This cover closes a micro servo's gearbox, carries the output and mounts the servo. Datum: middle of its joint face, z up, x toward the lead.

- Case below: 22.6 x 12.0 mm at the joint; locating lips 0.8 mm high, outer faces x ±10.35, y ±5.05.
- Mounting face z 0; two 2 mm screws at x ±13.9.
- Output, x 5.4: journal 4.92 mm; wheel 9.7 mm across, top z 8.4. Its lug (radius 3.5 to 4.8 mm, ±24° about +x at centre, z 8.4 to 9.6) must stop at ±96° under 0.157 N·m.
- Pin, x -0.6: 1.2 mm, tip z 10.
- Gear B, x 5.4: 9.85 mm across, z 1.3 to 2.3. Gear C, x -0.6: 10 mm across, z 2.55 to 4.45, its pinion up to z 8.4.
- Four 1 mm thread-forming screws at (±10, ±4.7), tips z 4.8.
- Horn above z 11.4.

Side loads: journal 75 N, pin 30 N. Dry, 0 to 55 °C. 1,000,000 yearly.

The gears set the inside and the horn sets the top, so the cover follows the gears: a flat shoulder at z 6.5 and two merged turrets, 11.8 and 6 mm across, up to z 10.6. It is moulded in ABS with walls of about 1 mm.

The roof is only 0.9 mm thick, too short a bearing for 75 N. A bush reaches down from it to z 8.5, which gives 2.1 mm of length at 5 mm bore. Beside it a socket 1.55 mm deep holds the pin's tip.

Two ribs from the bush to the turret wall start 120° from centre, so the lug's 24° half-width meets them at 96°. The contact is 1.3 x 1.1 mm, 26 MPa at full torque.

Gears B and C nearly fill the width, so the side walls are scalloped to leave 0.2 mm round them. The screws form their threads in 0.8 mm pilot holes. The ears are 2.5 mm thick, with 2.2 mm holes slotted to the tips.

CAD program (build123d, mm):

```python
"""Top cover. z = 0 is its joint with the middle case."""

import math
from collections import namedtuple
from build123d import *

LENGTH = 22.8  # at the joints; body and ears are those of the 9 g micro servo bay
WIDTH = 12.2
CORNER_R = 0.6
EDGE_R = 0.25
INNER_R = 0.25
DRAFT = 0.5
WALL = 1
DECK_Z = 16  # middle case to top cover, and the ears' undersides
SHOULDER_Z = 22.5
TURRET_Z = 26.6
ROOF_T = 0.9
TURRET_WALL = 0.9
TURRET_D = 11.8
SMALL_TURRET_D = 6
DIMPLE_D = 1.3  # the gate lies sunk in it
DIMPLE_DEEP = 0.1
DIMPLE_FROM_OUTPUT = 4.3
EAR_SPAN = 32.2
EAR_W = 11.8
EAR_T = 2.5
EAR_CORNER_R = 0.4
EAR_HOLE_PITCH = 27.8
EAR_HOLE_D = 2.2
EAR_SLOT_W = 1.2
EAR_EDGE_R = 0.2
EJECTOR_DEEP = 0.05  # round marks under the ears and the shoulder
EAR_EJECTOR = (13.6, 3.5, 1.5)  # x, y, diameter
SHOULDER_EJECTOR = (-7.5, 2.5, 2.5)
SCREW_INSET = 1.4
SCREW_PILOT_D = 0.8
POST_R = 1.4
SCREW_X = LENGTH / 2 - SCREW_INSET
SCREW_Y = WIDTH / 2 - SCREW_INSET
CORNERS = [(sx, sy) for sx in (1, -1) for sy in (1, -1)]
SCREWS = [(sx * SCREW_X, sy * SCREW_Y) for sx, sy in CORNERS]
Mesh = namedtuple("Mesh", "module pinion wheel angle thickness pinion_addendum wheel_addendum clearance backlash")
MESH_B = Mesh(0.25, 10, 38, 20, 2, 1.4, 0.7, 0.35, 0.3)
MESH_C = Mesh(0.3, 8, 32, 22.5, 1.9, 1.3, 0.65, 0.2, 0.12)
MESH_OUT = Mesh(0.4, 7, 23, 25, 1.8, 1.15, 0.65, 0.15, 0.08)
OUTPUT_X = LENGTH / 2 - 6
PIN_X = OUTPUT_X - MESH_OUT.module * (MESH_OUT.pinion + MESH_OUT.wheel) / 2
BORE_LEAD = 0.3
FLOAT = 0.05  # at each thrust face
WHEEL_GAP = 0.25  # between one wheel and the next above it
TIP_ROOM = 0.2  # between the wheels and the scallops in the top cover
THRUST_H = 0.1
A_FACE, B_FACE, C_FACE, OUT_FACE = 0.9, 1, 1.9, 3.7
A_Z = DECK_Z + THRUST_H + FLOAT
B_Z = A_Z + A_FACE + WHEEL_GAP
C_Z = B_Z + B_FACE + WHEEL_GAP
OUT_Z = C_Z + C_FACE + WHEEL_GAP
PIN_D = 1.2
PIN_L = 12
PIN_Z = 14
PIN_PLAY = 0.01  # in the top cover's socket
PIN_BOSS_D = 3.1
OUT_FLOAT = 0.1
BUSH_D = 5
BUSH_BOSS_D = 6.8  # the bush reaches down from the roof to the wheel
STOP_ANGLE = 96
LUG_HALF_ANGLE = 24
STOP_RIB_ANGLE = 22
CEILING_Z = TURRET_Z - ROOF_T
BOSS_Z = OUT_Z + OUT_FACE + OUT_FLOAT  # undersides of the bush, the stop ribs and the pin's socket
UP = (Align.CENTER, Align.CENTER, Align.MIN)
DOWN = (Align.CENTER, Align.CENTER, Align.MAX)


def polar(radius, degrees):
    return (radius * math.cos(math.radians(degrees)), radius * math.sin(math.radians(degrees)))


def case_outline(inset=0):
    with BuildSketch(mode=Mode.PRIVATE) as outline:
        RectangleRounded(LENGTH - 2 * inset, WIDTH - 2 * inset, CORNER_R)
    return outline.sketch


def corner_blocks(radius):
    """Four blocks that fill the corners, each rounded about its screw."""
    with BuildSketch(mode=Mode.PRIVATE) as blocks:
        with Locations(*[(sx * (SCREW_X + radius), sy * (SCREW_Y + radius)) for sx, sy in CORNERS]):
            RectangleRounded(4 * radius, 4 * radius, radius)
    return blocks.sketch


def case_room(wall=WALL, post_r=POST_R):
    """The room inside the walls, between the four screw posts."""
    posts = corner_blocks(post_r)
    with BuildSketch(mode=Mode.PRIVATE) as room:
        Rectangle(LENGTH - 2 * wall, WIDTH - 2 * wall)
        add(posts, mode=Mode.SUBTRACT)
    return room.sketch


def wheel_room(mesh, x):
    with BuildSketch(mode=Mode.PRIVATE) as room:
        with Locations((x, 0)):
            Circle(mesh.module * (mesh.wheel / 2 + mesh.wheel_addendum) + TIP_ROOM)
    return room.sketch


def turret_outline(inset=0):
    with BuildSketch(mode=Mode.PRIVATE) as outline:
        with Locations((OUTPUT_X, 0)):
            Circle(TURRET_D / 2 - inset)
        with Locations((PIN_X, 0)):
            Circle(SMALL_TURRET_D / 2 - inset)
    return outline.sketch


def drafted(outline, z, height, end_r=0):
    """A prism on that outline from z, up or down, whose sides lean in by the draft; end_r rounds its far end."""
    start = Plane((0, 0, z), z_dir=(0, 0, math.copysign(1, height)))
    with BuildPart(mode=Mode.PRIVATE) as prism:
        extrude(Pos(0, 0, z) * outline, amount=abs(height), dir=start.z_dir)
        draft(prism.faces().filter_by(Plane.XY, reverse=True), start, DRAFT)
        if end_r:
            fillet(prism.edges().group_by(Axis.Z)[-1 if height > 0 else 0], end_r)
    return prism.part


def sector(inner, outer, start, end):
    """A piece of a ring about the origin, between two angles."""
    middle = (start + end) / 2
    with BuildSketch(mode=Mode.PRIVATE) as piece:
        with BuildLine():
            ThreePointArc(*[polar(outer, a) for a in (start, middle, end)])
            Line(polar(outer, end), polar(inner, end))
            ThreePointArc(*[polar(inner, a) for a in (end, middle, start)])
            Line(polar(inner, start), polar(outer, start))
        make_face()
    return piece.sketch


def lead_in(diameter, size, direction=1, mode=Mode.SUBTRACT):
    """Chamfers the mouth of a hole that runs up (1) or down (-1) from the present locations."""
    wide, narrow = diameter / 2 + size / 2, diameter / 2
    if direction > 0:
        Cone(wide, narrow, size, align=UP, mode=mode)
    else:
        Cone(narrow, wide, size, align=DOWN, mode=mode)


shoulder, top, ceiling = SHOULDER_Z - DECK_Z, TURRET_Z - DECK_Z, CEILING_Z - DECK_Z
boss_z = BOSS_Z - DECK_Z
stop = STOP_ANGLE + LUG_HALF_ANGLE
with BuildPart() as cover:
    # ears
    with BuildSketch():
        RectangleRounded(EAR_SPAN, EAR_W, EAR_CORNER_R)
    extrude(amount=EAR_T)
    fillet(cover.edges().group_by(Axis.Z)[-1], EAR_EDGE_R)
    with BuildSketch():
        with GridLocations(EAR_HOLE_PITCH, 0, 2, 1):
            Circle(EAR_HOLE_D / 2)
        with GridLocations(EAR_SPAN, 0, 2, 1):
            Rectangle(EAR_SPAN - EAR_HOLE_PITCH, EAR_SLOT_W)
    extrude(amount=EAR_T, mode=Mode.SUBTRACT)
    add(drafted(case_outline(), 0, shoulder, EDGE_R))
    # turrets
    add(drafted(turret_outline(), shoulder - EDGE_R, top - shoulder + EDGE_R, EDGE_R))
    with Locations((OUTPUT_X - DIMPLE_FROM_OUTPUT, 0, top)):
        Cone(DIMPLE_D / 2 - DIMPLE_DEEP, DIMPLE_D / 2, DIMPLE_DEEP, align=DOWN, mode=Mode.SUBTRACT)
    # room for the gears
    add(drafted(case_room(), 0, shoulder - WALL, INNER_R), mode=Mode.SUBTRACT)
    add(drafted(turret_outline(TURRET_WALL), shoulder - WALL - INNER_R, ceiling - shoulder + WALL + INNER_R, INNER_R), mode=Mode.SUBTRACT)
    # scallops in the walls beside gears B and C
    add(drafted(wheel_room(MESH_B, OUTPUT_X), 0, C_Z + WHEEL_GAP - DECK_Z), mode=Mode.SUBTRACT)
    add(drafted(wheel_room(MESH_C, PIN_X), 0, shoulder - WALL), mode=Mode.SUBTRACT)
    # ejector marks
    with GridLocations(2 * EAR_EJECTOR[0], 2 * EAR_EJECTOR[1], 2, 2):
        Cylinder(EAR_EJECTOR[2] / 2, EJECTOR_DEEP, align=UP, mode=Mode.SUBTRACT)
    with Locations(*[(SHOULDER_EJECTOR[0], side * SHOULDER_EJECTOR[1], shoulder - WALL) for side in (1, -1)]):
        Cylinder(SHOULDER_EJECTOR[2] / 2, EJECTOR_DEEP, align=UP, mode=Mode.SUBTRACT)
    # stop ribs, from the bush to the turret's wall
    for start in (stop, -stop - STOP_RIB_ANGLE):
        rib = sector((BUSH_D + BUSH_BOSS_D) / 4, (TURRET_D - WALL) / 2, start, start + STOP_RIB_ANGLE)
        extrude(Pos(OUTPUT_X, 0, boss_z) * rib, amount=ceiling - boss_z, dir=(0, 0, 1))
    # the output's bush
    with Locations((OUTPUT_X, 0, boss_z)):
        Cylinder(BUSH_BOSS_D / 2, ceiling - boss_z, align=UP)
        Cylinder(BUSH_D / 2, top - boss_z, align=UP, mode=Mode.SUBTRACT)
        lead_in(BUSH_D, BORE_LEAD)
    # socket for the pin
    with Locations((PIN_X, 0, boss_z)):
        Cylinder(PIN_BOSS_D / 2, ceiling - boss_z, align=UP)
        Cylinder((PIN_D + PIN_PLAY) / 2, PIN_Z + PIN_L + FLOAT - BOSS_Z, align=UP, mode=Mode.SUBTRACT)
        lead_in(PIN_D + PIN_PLAY, BORE_LEAD)
    # pilot holes of the case screws
    with Locations(*SCREWS):
        Cylinder(SCREW_PILOT_D / 2, shoulder - WALL, align=UP, mode=Mode.SUBTRACT)
        lead_in(SCREW_PILOT_D, BORE_LEAD)

result = cover.part
```
